Round steel from 3 mm rod to 60.3 mm pipe is gripped in a vise between two fixed lower jaws, 11.8 mm apart, and this single jaw, which comes down between them. A screw with a 10 mm end face presses on the middle of its back edge with 10 kN, and a wrench on the pipe pushes it sideways with 3.3 kN against guides 62 mm apart. From the back edge as datum, M8 bolts of its holder cross it 16 mm down and 13 mm either side; at the top of the stroke the guides begin to close in 15 mm below the datum, and by about 4 mm a side level with it. Below, it must stop in a trough whose 45 degree sides pass 17.5 mm out at 40.5 mm down. Make 5,000 a year, replaceable when worn.

It has to bite steel pipe, so it is O1 tool steel, cut from 10 mm plate, milled, hardened to about 50 HRC and blackened. The thickness leaves 0.9 mm a side between the lower jaws.

The V has six teeth a flank, each 3 mm out and 1.5 mm down, or 127 degrees. The largest pipe touches about 13 mm out, on the fifth tooth, so one remains beyond it. A narrow relief in the middle lets a thin rod sit on the first teeth. The roots have 0.5 mm radii against cracks in hardening.

The plate is 61.4 mm wide, which leaves 0.3 mm a side in the guides, and its straight flanks are 15.3 mm high: 3.3 kN on 153 mm² is 22 MPa. The back corners are cut off by 12 mm to clear the guides where they close in. The lower corners slope at 45 degrees like the trough. The 9 mm holes keep clamp force off the bolts.

The model, in OpenSCAD:

```openscad
/*
Upper jaw, drawn upside down: V upward, origin in the middle, level with the first teeth.

The back edge is at Y = -33, and down in the vise is +Y here.
SCREW_TIP, UPPER_V and UPPER_BOLT_Z are heights in the vise.
*/

$fn = 96;

SCREW_TIP = 83;
THROAT = 62;
JAW_T = 10;
JAW_HOLE = 9;
TOOTH_ROOT = 0.5;
RELIEF_R = 1;
FLANK_PLAY = 0.3;
UPPER_V = 50;
UPPER_BOLT_X = 13;
UPPER_BOLT_Z = 67;
UPPER_W = THROAT - 2 * FLANK_PLAY;
UPPER_TEETH = [6, 3, 1.5];  // count, run, rise
UPPER_MOUTH = 35;
UPPER_SHOULDER = 12;  // its 45 degree lower corners land in the trough
UPPER_LAND = (UPPER_TEETH[0] - 1) * UPPER_TEETH[2];
UPPER_BACK = UPPER_V - SCREW_TIP;
UPPER_BOLT = [UPPER_BOLT_X, UPPER_V - UPPER_BOLT_Z];
UPPER_FLANK = [
    [UPPER_MOUTH / 2, UPPER_LAND],
    [UPPER_W / 2, UPPER_LAND - (UPPER_W - UPPER_MOUTH) / 2],
    [UPPER_W / 2, UPPER_BACK + UPPER_SHOULDER],
    [UPPER_W / 2 - UPPER_SHOULDER, UPPER_BACK]
];

// Tips of a jaw's teeth, outward from the middle of its V.
function tooth_tips(count, run, rise) =
    [for (n = [0 : count - 1]) [RELIEF_R + n * run, n * rise]];

module half() {
    tips = tooth_tips(UPPER_TEETH[0], UPPER_TEETH[1], UPPER_TEETH[2]);
    steps = [
        for (i = [1 : len(tips) - 1])
            each [[tips[i][0], tips[i - 1][1]], tips[i]]
    ];
    polygon(concat([[0, 0]], steps, UPPER_FLANK, [[0, UPPER_BACK]]));
}

module outline() {
    // rounds the tooth roots, leaves the tips sharp
    offset(r = -TOOTH_ROOT) offset(delta = TOOTH_ROOT) {
        half();
        mirror([1, 0]) half();
    }
}

module relief() {
    hull()
        for (y = [-RELIEF_R, RELIEF_R])
            translate([0, y]) circle(r = RELIEF_R);
}

module plate() {
    linear_extrude(height = JAW_T, center = true)
        difference() {
            outline();
            relief();
            for (side = [-1, 1])
                translate([side * UPPER_BOLT[0], UPPER_BOLT[1]])
                    circle(d = JAW_HOLE);
        }
}

plate();
```
